From a fork on a pool cleaner's shell this arm carries two wheels; take its M5 clamp screw as datum. The fork is 25.2 mm wide there, narrowing 0.6 degrees a side downward, with a cross web 21 mm behind. A 202 mm nose wheel turns on an axis that leans 29 degrees forward through a point 96 mm ahead and 0.5 mm down; its M5 screw seats 17.8 mm up that axis and its rim sweeps 3.2 mm below the point. A 54 mm steel wheel with a 17 mm hub and an 8 x 19.3 mm axle sleeve sits 104 mm ahead and 48 mm down, and needs about 6 mm of height adjustment each way; a spare place for it lies 95.5 mm ahead and 43 mm down. Walls push back with up to 5.7 N, a careless set-down gives 28 N, and sun and chlorine are constant; 6,000 a year.

A channel open below houses the lower wheel and leaves a flat top, 6 mm under the datum point on the nose axis, which clears the nose wheel's rim. ASA stands the sun, and moulding gives the slanted post and the channel in one shot, drawn along the nose axis; side cores form the cheeks' holes and the pads round the clamp screw, which stand 0.23 mm proud and would catch in that draw.

Height is set by swinging the arm 3.5 degrees each way: 104 mm x tan 3.5° = 6.4 mm. Friction at the clamp holds the setting, and at either end the arm's heel meets the fork's web, so a knock that beats the clamp turns it no further.

The arm enters the fork with 0.25 mm of play a side, and two raised pads, about 22 mm across, take that up round the screw. Two cross ribs beside the screw keep the channel from closing under the clamp. The lower axle's sleeve slides up into seats that stop it in line with its holes. A stainless insert in the post, knurled and set hot, takes the nose wheel's screw. Its hole is 6.4 mm wide for the insert's 7 mm: in a hole as wide as the insert the knurl would have nothing to grip, and the screw could pull it out.

The part in OpenSCAD (millimetres):

```openscad
/*
Roller arm. A channel, open below, on the nose wheel's axis.

The origin is the point on that axis 96 mm ahead of the clamp screw; z runs up the axis, and x square to it, to the rear.
CLAMP, NOSE, STEEL, STEEL_SPARE_HOLE and the fork's web are given in the cleaner's own x (to the rear) and z (up).
*/

$fn = 96;
eps = 0.01;

WALL = 3;
DRAFT = 0.6;  // degrees, on deep ribs, bosses and bores
SLOPE = tan(DRAFT);
FORK_GAP = 12.6;
CLAMP = [-182, 94];
FORK_WEB_X = -161;
FORK_WEB_Z = [66, 110];
BEARING_BORE = 8;
SLEEVE_PROUD = 0.2;
INSERT_D = 7;
INSERT_HOLE = INSERT_D - 0.6;  // the hot knurl melts into the rest
INSERT_L = 9.5;
HUB_L = 17;
HUB_STANDOFF = SLEEVE_PROUD + 1;
NOSE = [-278, 93.5];
NOSE_TILT = 29;
NOSE_HUB_TOP = 36;
STEEL = [-286, 46];
STEEL_SPARE_HOLE = [-277.5, 51];
ARM_INSIDE = 9.7;
ARM_TOP = -6;
ARM_SWING = 3.5;
ARM_PLAY = 0.25;
ARM_PAD_D = 26;
ARM_SEAT = 0.7;

function xy(p) = [p[0], p[1]];
function unit(v) = v / norm(v);

// The arc of radius r that rounds the corner p between its neighbours a and b.
function corner_arc(a, p, b, r) =
    let (
        u = unit(a - p),
        v = unit(b - p),
        half = acos(u * v) / 2,
        middle = unit(u + v),
        centre = p + middle * r / sin(half),
        facing = atan2(-middle[1], -middle[0]),
        sweep = sign(cross(u, v)) * (90 - half),
        steps = ceil(abs(sweep) * 2 * $fn / 360)
    )
    [for (i = [0:steps])
        let (angle = facing + sweep * (1 - 2 * i / steps))
        centre + r * [cos(angle), sin(angle)]];

// A polygon; a third number rounds that corner.
module outline(points) {
    n = len(points);
    polygon([for (i = [0:n - 1])
        each len(points[i]) == 3
            ? corner_arc(xy(points[(i + n - 1) % n]), xy(points[i]), xy(points[(i + 1) % n]), points[i][2])
            : [points[i]]]);
}

// A side view (x, z), extruded to both sides of the middle.
module across(half_width) {
    rotate([90, 0, 0])
        linear_extrude(height = 2 * half_width, center = true)
            children();
}

module stadium(a, b, width) {
    hull()
        for (p = [a, b])
            translate(p) circle(d = width);
}

// A whole plan from its corners on the +y side.
function mirrored(half) = concat(
    [for (p = half) [p[0], -p[1]]],
    [for (i = [len(half) - 1:-1:0]) half[i]]
);

function fork_gap(z) = FORK_GAP + (z - CLAMP[1]) * SLOPE;
function inside(h) = ARM_INSIDE - (h - steel[1]) * SLOPE;

// A bar along x whose half width changes from w0 at z0 to w1 at z1.
module wedge(w0, z0, w1, z1, reach) {
    rotate([90, 0, 90])
        linear_extrude(height = 2 * reach, center = true)
            polygon([[-w0, z0], [w0, z0], [w1, z1], [-w1, z1]]);
}

// Takes a form from the cleaner's frame to the arm's.
module from_cleaner() {
    rotate([0, NOSE_TILT, 0])
        translate([-NOSE[0], 0, -NOSE[1]])
            children();
}

// The space in the fork, less some play on each side.
module fork_space(play) {
    from_cleaner()
        wedge(fork_gap(0) - play, 0, fork_gap(160) - play, 160, 400);
}

// A place (x, z) of the cleaner, seen across and along the nose wheel's axis.
function on_arm(p) =
    let (dx = p[0] - NOSE[0], dz = p[1] - NOSE[1])
    [dx * cos(NOSE_TILT) + dz * sin(NOSE_TILT), dz * cos(NOSE_TILT) - dx * sin(NOSE_TILT)];

// The corner of the arm's heel that meets the fork's web at the end of the swing.
function heel(rise) =
    let (web = FORK_WEB_X + (CLAMP[1] + rise - FORK_WEB_Z[0]) * SLOPE)
    on_arm([web - abs(rise) * sin(ARM_SWING), CLAMP[1] + rise]);

ARM_BACK = [[-44, ARM_TOP], [46, ARM_TOP], [80, -15], heel(14)];

steel = on_arm(STEEL);
clamp = on_arm(CLAMP);
post_top = NOSE_HUB_TOP - HUB_L - HUB_STANDOFF;
axles = [steel, on_arm(STEEL_SPARE_HOLE)];
profile = concat(ARM_BACK, [
    heel(-16), [72, -60, 8], [46, -34, 20], [10, -28, 20],
    [-10, -49, 8], [-42, -49, 10], [ARM_BACK[0][0], ARM_TOP - WALL]
]);
room = [
    [-50, ARM_TOP - WALL], [45.6, ARM_TOP - WALL], [78.4, -17.7],
    ARM_BACK[3] + [3.6, -8.6], [120, -90], [-50, -90]
];
lead_in = [[-400, FORK_GAP + 1], [FORK_WEB_X - 10, FORK_GAP + 1], [FORK_WEB_X + 1, FORK_GAP - 1.2]];

module channel_room() {
    difference() {
        intersection() {
            across(20) outline(room);
            wedge(inside(-95), -95, inside(0), 0, 150);
        }
        // cross ribs; the last two bear the clamp
        for (a = [18, 44, clamp[0] - 5.5, clamp[0] + 5.5])
            across(21)
                polygon([[a - 1.4, 0], [a - 0.7, -66], [a + 0.7, -66], [a + 1.4, 0]]);
    }
}

// the steel wheel's sleeve slides into these, and stops in line with its holes
module seats() {
    difference() {
        across(ARM_INSIDE + 1)
            polygon([
                [axles[0][0] - 7, ARM_TOP - 1],
                [axles[0][0] - 6.4, steel[1] - 3],
                [axles[1][0] + 6.4, steel[1] - 3],
                [axles[1][0] + 7, ARM_TOP - 1]
            ]);
        wedge(inside(-95) - ARM_SEAT, -95, inside(0) - ARM_SEAT, 0, 150);
        for (p = axles)
            across(20) stadium(p - [0, 10], p, BEARING_BORE + 0.3);
    }
}

// the arm enters the fork with play, and these flat cones take it up round the clamp screw
module pads() {
    intersection() {
        for (side = [-1, 1])
            translate([clamp[0], side * (FORK_GAP - 0.6), clamp[1]])
                rotate([-90 * side, 0, 0])
                    cylinder(h = 0.8, r1 = ARM_PAD_D / 2, r2 = ARM_PAD_D / 2 - 0.8 * tan(80));
        fork_space(0.02);
    }
}

module body() {
    intersection() {
        across(20) outline(profile);
        fork_space(ARM_PLAY);
        from_cleaner()
            linear_extrude(height = 400, center = true)
                polygon(mirrored(lead_in));
    }
}

module post() {
    rotate_extrude()
        polygon([
            [0, ARM_TOP - eps], [7.2, ARM_TOP - eps], [7.2, ARM_TOP],
            [6, post_top], [0, post_top]
        ]);
}

module post_bore() {
    rotate_extrude()
        polygon([
            [0, ARM_TOP - WALL - eps], [3.6, ARM_TOP - WALL - eps], [3.6, ARM_TOP - WALL],
            [2.8, post_top - INSERT_L], [INSERT_HOLE / 2, post_top - INSERT_L],
            [INSERT_HOLE / 2, post_top + eps], [0, post_top + eps]
        ]);
}

module arm() {
    difference() {
        union() {
            difference() {
                union() {
                    body();
                    pads();
                }
                channel_room();
            }
            seats();
            post();
        }
        post_bore();
        for (p = concat([clamp], axles))
            across(20) translate(p) circle(d = 5.3);
    }
}

arm();
```
